This carriage ties a 9 kg slide deck to four guide blocks and a ball nut that pushes with up to 340 N; a crash can press on the deck with 400 N, 385 mm to the left. From the middle of the blocks' tops (x along the rails), the blocks sit at (±22, ±42) with M3 threads 20 × 25 mm apart; the nut's axis is 6 mm below, with a 24 mm body, a 40 × 26 × 6 mm flange at the left and M3 screws 32 mm apart; the deck lies at z 16, with M4 screws at x -12 and 32 and 4 mm dowels at x 22, all at y ±70.5. A fixed cover, 128 mm wide, hangs at z 10; a 3 mm steel flag at y 70 passes sensors at z -1 that see 2 mm; and at the right end of travel a bearing block, 44 mm wide and up to z 8, stands from x -13 to -1, with the screw's drive behind it. Beneath lies a fixed beam, whose walls rise to z -1 and whose trough is 44 mm wide, with its floor at z -20. At each end of travel two 8 mm buffers stop the carriage, at x ±44, y ±46 and z 4.

The bearing block sets the shape. A plain plate would meet it 57 mm early, so the right side is a fork, 48 mm wide and 61 mm deep, that passes round it. A shallow fork at the left takes the nut's flange flush with the carriage's end.

The plate is 8 mm thick, 2 mm under the cover. Risers 11 mm wide pass the cover's edges with 1 mm to spare and carry the deck. A crash puts about 400 × 385 / 44 / 2 = 1.75 kN on each block, pressing one pair and pulling the other, so every block has four screws.

A lug beneath holds the nut in a 24.3 mm seat, loose enough for it to find the screw's line. The lug clears the trough's floor by 0.5 mm and its sides by 2 mm. Under the rear riser the metal is cut back 3 mm. The flag fills that depth, and the metal over the sensors stays 4 mm from them, out of their range. The sensors reach in to y 64, where the plate's edge is only 1 mm above them, but they see aluminium at less than half of their 2 mm.

It is milled from solid 6061-T6 and anodised.

CAD program (FreeCAD, mm):

```python
"""X carriage."""

import FreeCAD as App
import Part
from FreeCAD import Vector

UP = (0, 0, 1)
DOWN = (0, 0, -1)
LEFT = (-1, 0, 0)


def both(half, about=0):
    return (about - half, about + half)


def grid(us, vs):
    return [(u, v) for u in (us if isinstance(us, (tuple, list)) else [us]) for v in (vs if isinstance(vs, (tuple, list)) else [vs])]


def about(centres, pattern):
    return [(a + u, b + v) for a, b in centres for u, v in pattern]


pitch = {3: 0.5, 4: 0.7}
clearance = {3: 3.4}
counterbore = {3: 6.5}
dowel_d, dowel_l = 4, 12
lead_in, corner_r = 0.5, 5.5  # inside corners suit a 10 mm cutter
guide_h = 16
block_holes = grid(both(12.5), both(10))
ball_nut_d = 24
ball_nut_holes, nut_play = grid(both(16), 0), 0.3  # a ball nut finds its screw's line, and its flange is screwed last
flag_size, flag_holes = (28, 10, 3), (-9, -1)
beam_z = 76
beam_floor = 10
trough_half = 22
x_rail_half = 42
x_screw_h = 20  # over the beam's underside
x_carriage_l, x_carriage_half, x_riser_in, carriage_t = 88, 76, 65, 8
x_carriage_z = beam_z + beam_floor + guide_h
x_blocks, x_lug, x_lug_half, x_lug_drop, x_fork_half, x_flag_y = both(22), (-38, -17), 20, 13.5, 24.5, 70
deck_screws, deck_dowels = grid((-12, 32), both(70.5)), grid(22, both(70.5))
deck_z = 118


def seats(way, level, points):
    """Places on the face that looks toward way and lies at level; points are in the other two axes."""
    k = [abs(c) for c in way].index(1)
    return [Vector(*p[:k], level, *p[k:]) for p in points]


def bore(part, way, level, points, *steps):
    """Holes of coaxial steps (diameter, depth), each measured from the face."""
    inward = Vector(*way) * -1
    for d, depth in steps:
        part = part.cut([Part.makeCylinder(d / 2, depth, at, inward) for at in seats(way, level, points)])
    return part


def counterbored(part, m, way, level, points, depth):
    return bore(part, way, level, points, (counterbore[m], m + 0.4), (clearance[m], depth))


def tapped(part, m, way, level, points, depth):
    """A blind thread, drilled two pitches deeper."""
    core = round((m - pitch[m]) * 20) / 20
    return bore(part, way, level, points, (m, depth), (core, depth + 2 * pitch[m]))


def reamed(part, way, level, points, press=False):
    """Dowel holes: 0.02 tight in one piece, 0.02 free in the other."""
    size, depth = dowel_d - 0.02 if press else dowel_d + 0.02, dowel_l / 2 + 0.5
    return bore(part, way, level, points, (size, depth), (dowel_d - 0.2, depth + 0.6))


def seat(part, d, way, level, point, depth):
    """A round seat with a lead-in."""
    part = bore(part, way, level, [point], (d, depth))
    at = seats(way, level, [point])[0]
    return part.cut(Part.makeCone(d / 2 + lead_in, d / 2, lead_in, at, Vector(*way) * -1))


def block(x, y, z, r=0):
    """A block between the given limits; its upright edges have radius r."""
    solid = Part.makeBox(x[1] - x[0], y[1] - y[0], z[1] - z[0], Vector(x[0], y[0], z[0]))
    if r:
        upright = [e for e in solid.Edges if abs(e.Vertexes[0].Z - e.Vertexes[1].Z) > 0.001]
        solid = solid.makeFillet(r, upright)
    return solid


def make_x_carriage():
    """Forked to pass the bearing block; its risers reach round the cover to the deck, and its lug takes the ball nut"""
    half, top, axis = x_carriage_l / 2, deck_z - x_carriage_z, beam_z + x_screw_h - x_carriage_z
    part = block(both(half), both(x_carriage_half), (0, top))
    part = part.cut(block(both(half), both(x_riser_in), (carriage_t, top)))
    part = part.cut(block((x_lug[1], half + 10), both(trough_half + 2), (0, top), corner_r))
    part = part.cut(block((-half - 10, x_lug[0]), both(x_fork_half), (0, top), corner_r))
    part = part.fuse(block(x_lug, both(x_lug_half), (axis - x_lug_drop, 0))).removeSplitter()
    part = part.cut(block(both(half), (x_flag_y - 6, x_carriage_half), (0, flag_size[2])))  # the sensors see only the flag
    part = seat(part, ball_nut_d + nut_play, LEFT, x_lug[0], (0, axis), x_lug[1] - x_lug[0])
    part = tapped(part, 3, LEFT, x_lug[0], about([(0, axis)], ball_nut_holes), 9)
    part = counterbored(part, 3, UP, carriage_t, about(grid(x_blocks, both(x_rail_half)), [(v, u) for u, v in block_holes]), carriage_t)
    part = tapped(part, 4, UP, top, deck_screws, 9)
    part = reamed(part, UP, top, deck_dowels, press=True)
    part = tapped(part, 3, DOWN, flag_size[2], grid([-x for x in flag_holes], x_flag_y), 7)
    return part.removeSplitter()


result = make_x_carriage()
Part.show(result)
```
